- Carries the type marking on top of a black glass-filled nylon servo case.
- Sits on a flat face inside a raised frame, 20.4 x 13.0 mm inside with square corners and 0.5 mm high.
- Stuck on by hand as the last step of assembly; it must drop into the frame without trimming.
- Must not stand above the frame, where fingers and tools would catch its edge.
- Sees sun, dust, a film of oil and wiping. It carries no load.
- 20,000 a year.

Oil and wiping rule out paper, so this is self-adhesive PET film, cut from the roll on a rotary die. That holds about ±0.1 mm, so the largest label, 20.3 x 12.9 mm, still enters the frame. A steel-rule die holds only about ±0.25 mm, and a label of 20.45 mm would have to be trimmed.

At 20.2 x 12.8 mm it has 0.1 mm of play on every side, enough to drop in by hand while the frame still keeps it straight. The film is 0.2 mm thick and so lies 0.3 mm below the frame's top, out of reach of a fingernail. Corners are rounded to 0.5 mm: a sharp corner is where a label starts to peel, and the round also clears any radius left in the frame's corners.

CAD program (build123d, mm):

```python
"""Label."""

from build123d import *

LABEL_W = 20.2
LABEL_L = 12.8
LABEL_T = 0.2
LABEL_R = 0.5

with BuildPart() as label:
    with BuildSketch():
        RectangleRounded(LABEL_W, LABEL_L, LABEL_R)
    extrude(amount=LABEL_T)

result = label.part
```
